A drawer at the tail of a robot vacuum cleaner collects up to 0.2 kg of dirt, and its owner should see when it is full. Measure from the body's centre and the floor.

Its bay is 195 mm wide, starts 67 behind the centre and opens at the robot's 161 mm rim. The underside lies at 10, rising toward the tail. Rails on both sides reach in to 93 from the centreline, with tops at 20. Dirt enters through a front wall opening 136 wide, from 26 to 40 high, sealed by soft foam 3 mm thick that wants about a third squeezed out.

A lid seats at 57.5, hinged on 2 mm pins at 71.5 back and 62.5 high. Its side tongues hook on at 88 back, 54 high, and its filter hangs down to 42, with finger tabs to 34. Two 3.6 mm pegs under the lid, 66 to each side and 142.5 back, reach down to 55.5 and keep it in line. A sprung catch slides upright at 148.5 back, on a shelf 28 to 30 high; it snaps home only if the drawer can be pushed 1 mm too far. 300,000 a year.

Smoked polycarbonate shows the filling level and survives being knocked against a waste bin. It is injection moulded with 2.4 mm walls, and slides in the mould form the inlet, the rail grooves and the side lugs.

The floor follows the rising underside, which leaves about half a litre. Inside, the inlet's sill stands 13.6 mm above the floor, so dirt below it stays in without a flap that could jam.

The sides stand in at 92.6 mm to pass the rails, and a runner on each side rides on the rail's top. At the front the runners flare by 3 mm over 9 mm, so the drawer finds its rails by feel. The front wall stops about 2 mm from the bay's, which squeezes the foam by a third. The rear wings stand back to allow the extra 1 mm of push.

A walled shaft at the tail guides the catch and keeps dirt away from its spring. The hinge pins are a slip fit and glued, since a press fit would craze polycarbonate.

The model, in CadQuery:

```python
"""Bin."""

import math
import cadquery as cq

DRAFT = 0.6
LEAN = math.tan(math.radians(DRAFT))
ROOT_R = 1.1  # inside corners of the mouldings
SIDES = (1, -1)  # left, right
HEIGHT = 81
BODY_R = 161
CLEARANCE = 10
TAIL_Y, TAIL_R, TAIL_SLOPE = -38, 149, 0.24  # the cone that lifts the underside at the tail
BAY_X, BAY_Y, BAY_KNEE, BAY_TIP = 97.5, 67, 99.5, (117, 109.5)
RAIL_Z = 20.5
INLET_X, INLET_Z = 68, (26, 40)
PIN_SLIP = 0.05
LEAD_IN = 0.3
BIN_PLAY, BIN_FRONT, BIN_SIDE, BIN_TOP, LID_TOP, BIN_WALL = 0.4, 68.5, 92.6, 57.5, 69.4, 2.4
BIN_TUBES = (66, 142.5)  # they take the lid's pegs
OVERTRAVEL = 1
RAIL_FLARE = (9, 3)
LID_HINGE = (BIN_FRONT + 3, 62.5)
LID_PIN = (2, 6)
LUG_R = 2.9
LUG_X = (92.7, 95.9)
TONGUE_X = 94
BIN_SNAP_Y = 88
BIN_SNAP_Z = 54
BIN_BITE = 0.7
CATCH_Y, CATCH_X, CATCH_FRONT, CATCH_SHELF, CATCH_Z, CATCH_TRAVEL, CATCH_W = 148.5, 20, 139, 28, 46, 3, 16.3
GUIDE_SLOT = 1.9
TOWER_WALL = 1.4


def both(*points):
    return [(side * x, y) for side in SIDES for x, y in points]


def rail_top(y):
    return RAIL_Z - 0.6 + (BAY_KNEE - 3 - y) * LEAN


def outline(*corners):
    """A polygon; a corner's third number is its radius."""
    sketch = cq.Sketch().polygon([corner[:2] for corner in corners + corners[:1]])
    for x, y, *radius in corners:
        if radius:
            sketch = sketch.vertices(cq.selectors.NearestToPointSelector((x, y, 0))).fillet(radius[0]).reset()
    return sketch


def plate(x0, x1, y0, y1, radius=0, grow=0):
    sketch = cq.Sketch().push([((x0 + x1) / 2, (y0 + y1) / 2)]).rect(x1 - x0 + 2 * grow, y1 - y0 + 2 * grow).reset()
    if radius:
        sketch = sketch.vertices().fillet(radius + grow).reset()
    return sketch


def discs(diameter, *places):
    return cq.Sketch().push(places or [(0, 0)]).circle(diameter / 2).reset()


def prism(sketch, start, end, taper=DRAFT, plane="XY"):
    """A sketch extruded from the level start, where it has its size, to end, narrowing on the way."""
    return cq.Workplane(plane).workplane(offset=start).placeSketch(sketch).extrude(end - start, taper=taper)


def bore(diameter, places, mouth, bottom, plane="XY"):
    """A straight hole with a lead-in chamfer."""
    lead_in = mouth + math.copysign(LEAD_IN + 0.1, bottom - mouth)
    return prism(discs(diameter, *places), mouth, bottom, 0, plane).union(
        prism(discs(diameter + 2 * LEAD_IN, *places), mouth, lead_in, 45, plane)
    )


def nearest(shapes, *point):
    vertex = cq.Vertex.makeVertex(*point)
    return min(shapes, key=lambda shape: shape.distance(vertex))


def rounded_at(room, places, z):
    """A room whose upright corners at those places are rounded."""
    edges = room.edges().vals()
    return room.newObject([nearest(edges, *place, z) for place in places]).fillet(ROOT_R + 0.5)


def coved(room, way=-1):
    """The room inside a shell, rounded all round its floor, or with way = 1 its ceiling."""
    edges = [edge for face in room.faces().vals() if way * face.normalAt().z > 0.3 for edge in face.Edges()]
    rim = [edge for edge in edges if sum(edge.isSame(other) for other in edges) == 1]
    return room.newObject(rim).fillet(ROOT_R)


def under_tail(lift=0):
    """The air under the flat floor and the cone of the tail."""
    z, reach = CLEARANCE + lift, 260
    return (
        cq.Workplane("XZ", origin=(0, TAIL_Y, 0))
        .polyline([(0, -20), (reach, -20), (reach, z + (reach - TAIL_R) * TAIL_SLOPE), (TAIL_R, z), (0, z)])
        .close()
        .revolve(360, (0, 0, 0), (0, 1, 0))
    )


def bin_outline(inset=0, side=BIN_SIDE):
    """Front, sides and wings at the bin's rim. Its sides stand in from the bay's, and its wings stand back, so that it can be pushed past its place."""
    slope = (BAY_TIP[1] - BAY_KNEE) / (BAY_TIP[0] - BAY_X)
    wing = lambda x: (x, BAY_KNEE + OVERTRAVEL + (x - BAY_X) * slope + (inset - (BIN_TOP - CLEARANCE) * LEAN) * math.hypot(1, slope))
    half = [(side - inset - 0.35, BIN_FRONT + inset, max(2.5 - inset, 2)), (*wing(side - inset), ROOT_R + inset), wing(BAY_X + 40), (BAY_X + 40, 200)]
    return outline(*half, *[(-x, *rest) for x, *rest in half[::-1]])


def bin_block(side=BIN_SIDE):
    """The bin's outside, bounded by the round of the body."""
    return prism(bin_outline(side=side), BIN_TOP, CLEARANCE).intersect(prism(discs(2 * (BODY_R - 0.3)), BIN_TOP, CLEARANCE))


BIN_WIDTH = BAY_X + (BIN_TOP - CLEARANCE) * LEAN - BIN_PLAY  # half of it, over floor and runners


def catch_shaft(radius, start, end, grow=0):
    """The shaft of the catch, bounded by a round of that radius."""
    shaft = prism(plate(-CATCH_X, CATCH_X, CATCH_FRONT, 180, 4, grow), start, end)
    return shaft.intersect(prism(discs(2 * radius), start, end))


def runner_line(lift=0):
    """Underside of the runners that ride on the rails, in (y, z); it is flared at the front."""
    length, rise = RAIL_FLARE
    knee = BIN_FRONT + length
    return [(y, rail_top(max(y, knee)) + up + lift) for y, up in ((BAY_Y - 10, rise), (BIN_FRONT, rise), (knee, 0), (BAY_KNEE + 3, 0))]


def runner_band(low, high, lean):
    """A band along the runner that rises or falls on its way out."""
    start = BIN_SIDE - 2
    reach = BAY_X - start
    points = [(start, y, z) for y, z in runner_line(low) + runner_line(high)[::-1]]
    wire = cq.Wire.makePolygon(points, close=True)
    return cq.Workplane(obj=cq.Solid.extrudeLinear(wire, [], cq.Vector(reach, 0, reach * lean)))


def catch_notch(reach=170):
    bottom = CATCH_Z - CATCH_TRAVEL
    return prism(plate(-CATCH_W - 0.5, CATCH_W + 0.5, BODY_R - 6, reach, grow=(HEIGHT - bottom) * LEAN), HEIGHT, bottom)


def make_bin():
    tubes, stem, side = both(BIN_TUBES), (0, CATCH_Y), "YZ"
    body = bin_block()

    # The floor and a runner stand out on each side, below and above the rail
    wide = bin_block(BIN_WIDTH)
    runner = runner_band(-0.03, BIN_WALL + 1, LEAN).intersect(runner_band(-1, BIN_WALL, -LEAN))
    body = body.union(wide.intersect(under_tail(BIN_WALL)))
    body = body.union(wide.intersect(runner).mirror("YZ", union=True))

    inner = bin_outline(BIN_WALL).circle(BODY_R - 0.3 - BIN_WALL, mode="i").reset()
    inner = inner.vertices(">X or <X").fillet(2).reset()
    room = (
        prism(inner, BIN_TOP, CLEARANCE)
        .cut(under_tail(BIN_WALL))
        .cut(prism(plate(-CATCH_X, CATCH_X, CATCH_FRONT, 180, 4, 2.5), CLEARANCE, BIN_TOP + 1))
    )
    room = coved(rounded_at(room, both((CATCH_X + 2.5, BODY_R - 5.5)), BIN_TOP - 15))
    body = body.cut(room.cut(prism(discs(7.6, *tubes), CLEARANCE, BIN_TOP + 1)))
    body = body.cut(under_tail())

    # Shaft of the catch: hollow above and below its shelf, with guides that reach up to the hook
    body = body.union(catch_shaft(BODY_R - 0.3, BIN_TOP, LID_TOP, TOWER_WALL))
    ribs = (
        cq.Workplane("XY", origin=(0, CATCH_Y, CATCH_SHELF + 2))
        .rarray(2 * (CATCH_X - 1.1), GUIDE_SLOT + 2.1, 2, 2)
        .rect(4.2, 2.1)
        .extrude(LID_TOP - CATCH_SHELF - 2, taper=DRAFT)
    )
    above = rounded_at(catch_shaft(BODY_R - 2.5, LID_TOP, CATCH_SHELF + 2), both((CATCH_X, BODY_R - 4)), BIN_TOP)
    body = body.cut(coved(above).cut(ribs))
    below = catch_shaft(BODY_R - 2.7, CLEARANCE, CATCH_SHELF)
    body = body.cut(coved(rounded_at(below, both((CATCH_X, BODY_R - 4)), CATCH_SHELF - 8), 1))
    for sketch in (
        plate(-9.5, 9.5, CATCH_Y - 0.7, CATCH_Y + 0.7),
        plate(-0.7, 0.7, CATCH_FRONT - 0.5, BODY_R - 2.2),
        discs(13, stem),
    ):
        body = body.union(prism(sketch, CATCH_SHELF, CATCH_SHELF - 4))
    body = body.cut(prism(discs(10, stem), CATCH_SHELF - 4, CATCH_SHELF))
    body = body.cut(prism(discs(6.9, stem), CATCH_SHELF, CATCH_SHELF + 2, 0))
    body = body.cut(catch_notch())
    grip = outline((-31, 134.5, 3), (-14, 136.5), (14, 136.5), (31, 134.5, 3), (39.5, 157), (0, 170), (-39.5, 157))
    grip = grip.circle(BODY_R - 3, mode="i").reset()
    body = body.cut(prism(grip, CLEARANCE, 30, 0).intersect(under_tail(0.6)))
    body = body.cut(prism(discs(4, *tubes), BIN_TOP, CLEARANCE).cut(under_tail(BIN_WALL)))

    # Dirt inlet, lugs of the lid's hinge, barbs for its tongues
    body = body.cut(prism(plate(-INLET_X, INLET_X, *INLET_Z, 2), -BIN_FRONT + 1, -BIN_FRONT - 3.5, 0, "XZ"))
    (y0, z0), (y1, z1) = LID_HINGE, (LID_HINGE[0] + 0.5, BIN_TOP - 6)
    lug = (
        cq.Workplane(side, origin=(BIN_SIDE - 2, (y0 + y1) / 2, (z0 + z1) / 2))
        .slot2D(math.hypot(y1 - y0, z1 - z0) + 2 * LUG_R, 2 * LUG_R, math.degrees(math.atan2(z1 - z0, y1 - y0)))
        .extrude(LUG_X[1] - BIN_SIDE + 2, taper=DRAFT)
        .cut(prism(plate(0, LUG_X[0], 60, 80, grow=(LID_TOP - BIN_TOP) * LEAN), LID_TOP, BIN_TOP))
    )
    body = body.union(lug.mirror("YZ", union=True))
    pin = bore(LID_PIN[0] + PIN_SLIP, [LID_HINGE], LUG_X[1], BIN_SIDE, side)
    body = body.cut(pin.mirror("YZ", union=True))
    z, tip = BIN_SNAP_Z, TONGUE_X + BIN_BITE
    barb = outline((BIN_SIDE - 1, z), (TONGUE_X, z), (tip, z + 0.15), (tip, z + 0.7), (TONGUE_X - 0.5, z + 3), (BIN_SIDE - 1, z + 3))
    return body.union(prism(barb, -BIN_SNAP_Y - 2.7, -BIN_SNAP_Y + 2.7, 0, "XZ").mirror("YZ", union=True))


result = make_bin()
```
